Two sheet-steel half shells, each 0.8 mm thick, must be held together at a fixed distance by a screw that also serves as an axle. It enters from the rear through a 6 mm hole and leaves at the front through a 4.5 mm hole, where an M4 dome nut with 5.6 mm of depth goes on. From the rear shell's outer face to the front shell's inner face is 21.2 mm with the shells unstressed, and they may be sprung together by a few tenths. A plastic roller with a 6 mm bore and 19.7 mm length turns on it between the shells and must stay free when the nut is tight. The rope loads the roller with up to 71 N. Indoors, some oil mist. Each balancer has two, one of them with the roller, so 100,000 a year.

The nut must clamp the front sheet hard without pinching the roller, so the screw needs a shoulder that sets the distance. It is 20.9 mm long, 0.3 mm less than the gap. The nut springs the shells in until the front one sits on the shoulder, and 20.9 − 0.8 − 19.7 = 0.4 mm of end play is left for the roller.

The shoulder's diameter is 5.8 mm, 0.2 mm under the roller's bore. With 71 N at mid-span it bends by 71 × 20.9 / 4 = 371 N mm, which is only 19 MPa, so soft C10C is enough.

At 100,000 a year I cold head it and roll the thread; turning would waste most of a 9.5 mm bar. The form is kept to a few steps. A relief 3 mm in diameter and 1.4 mm long lets the thread run out before the shoulder. Heading can't form it, as it is narrower than the thread's 3.5 mm blank beyond it, so this groove alone is turned, before the thread is rolled. The end is 5.5 mm long and stays inside the dome nut. The head is slotted.

The model, in CadQuery:

```python
"""Case screw. The nut springs the shells together until the front one is clamped on the shoulder; one of the two is the roller's axle."""

import cadquery as cq

PLAY = 0.2
SHEET, DEPTH = 0.8, 11
INSIDE = DEPTH - SHEET
M4 = 4
SHOULDER_HOLE, SQUEEZE, CASE_THREAD, RELIEF_D, RELIEF_L = 6, 0.3, 5.5, 3, 1.4
SHOULDER_D, SHOULDER_L = SHOULDER_HOLE - PLAY, DEPTH + INSIDE - SQUEEZE
CASE_HEAD_D, CASE_HEAD_H, DRIVE_W, DRIVE_DEPTH = 9.5, 2.8, 1.2, 1.4

part = (
    cq.Workplane("XY")
    .circle(CASE_HEAD_D / 2)
    .extrude(CASE_HEAD_H)
    .faces(">Z").edges().chamfer(1)
    .faces("<Z").workplane()
    .circle(SHOULDER_D / 2)
    .extrude(SHOULDER_L)
    .faces("<Z").workplane()  # relief for the thread's run-out
    .circle(RELIEF_D / 2)
    .extrude(RELIEF_L)
    .faces("<Z").workplane()
    .circle(M4 / 2)
    .extrude(CASE_THREAD - RELIEF_L)
    .faces("<Z").edges().chamfer(0.5)
)

drive = cq.Workplane("XY", origin=(0, 0, CASE_HEAD_H - DRIVE_DEPTH)).box(
    CASE_HEAD_D, DRIVE_W, DRIVE_DEPTH, centered=(True, True, False)
)

result = part.cut(drive)
```
